The drive board in our sealed actuator has no fan, so its heat must cross into the metal ring beneath it. We want a soft filler for that gap, four to a unit, 1,200 a year.

Take the board's underside as zero. The ring offers four curved seats on a 46.4 mm circle, each 3 mm wide and 36 degrees long between the centres of its round ends, with the floor 1.2 mm below the board. The upper 0.8 mm of that depth is open to both sides. Four M2 screws between the seats pull the board down onto rigid lands, so the gap is fixed. The board is round, 52 mm across, but over the middle of one seat its edge is a flat, 24 mm from the circle's centre.

The filler must touch both faces in spite of tolerances, must not bow the board, and must insulate, because the board carries 48 V. It is laid in by hand and should stay put until the board is on.

A fixed gap of 1.2 mm with some scatter needs something that yields, conducts heat and insulates. Ceramic-filled silicone does all three. It comes as sheet, so the pad is simply cut flat to its outline, with no mould.

At 1.5 mm thick it is squeezed by 0.3 mm, or 20%. That keeps it pressed on both faces without much force on the board. At the board's flat the pad reaches 24.55 mm from the centre, so a strip up to 0.55 mm wide stays uncovered. That is about 4 mm² of the 180 mm² on all four pads, or 2%.

The outline follows the seat: a strip curved to the 46.4 mm circle, 36 degrees long, with round ends. It is 2.7 mm wide, so it drops into the 3 mm seat by hand and can't wander.

Silicone doesn't shrink in volume when pressed; it spreads. Only the lowest 0.4 mm of the gap has side walls, so the pad has room to bulge above them. All four pads are alike.

CAD program (FreeCAD, mm):

```python
"""Thermal pad, drawn at its free thickness.

Z = 0 is its lower face, on the seat's floor 1.2 mm below the board's underside; +Z points to the board.
The origin is the centre of the 46.4 mm circle.
"""

import math

import FreeCAD as App
import Part
from FreeCAD import Vector

STATOR_D = 42
DRIVE_D = 52
BOARD_SCREWS = (46.4, 4, 45)
PAD_BAYS = ((STATOR_D + DRIVE_D) / 2, BOARD_SCREWS[1], 0)
PADS = (BOARD_SCREWS[0], *PAD_BAYS[1:])
PAD_SPAN = 36
PAD_W = 2.7
PAD_T = 1.5


def arc_slots(pattern, span, width, z=0):
    """The faces of curved slots round a circle, each so many degrees long between the centres of its ends."""
    d, count, first = pattern
    r, w = d / 2, width / 2

    def point(radius, angle, along=0):
        a = math.radians(angle)
        return Vector(
            radius * math.cos(a) - along * math.sin(a),
            radius * math.sin(a) + along * math.cos(a),
            z,
        )

    start, end = first - span / 2, first + span / 2
    outline = Part.Wire([
        Part.Arc(point(r + w, start), point(r + w, first), point(r + w, end)).toShape(),
        Part.Arc(point(r + w, end), point(r, end, w), point(r - w, end)).toShape(),
        Part.Arc(point(r - w, end), point(r - w, first), point(r - w, start)).toShape(),
        Part.Arc(point(r - w, start), point(r, start, -w), point(r + w, start)).toShape(),
    ])
    slot = Part.Face(outline)
    return Part.makeCompound(
        [slot.rotated(Vector(0, 0, 0), Vector(0, 0, 1), i * 360 / count) for i in range(count)]
    )


pad = arc_slots((PADS[0], 1, 0), PAD_SPAN, PAD_W).extrude(Vector(0, 0, PAD_T))

result = pad
Part.show(result)
```
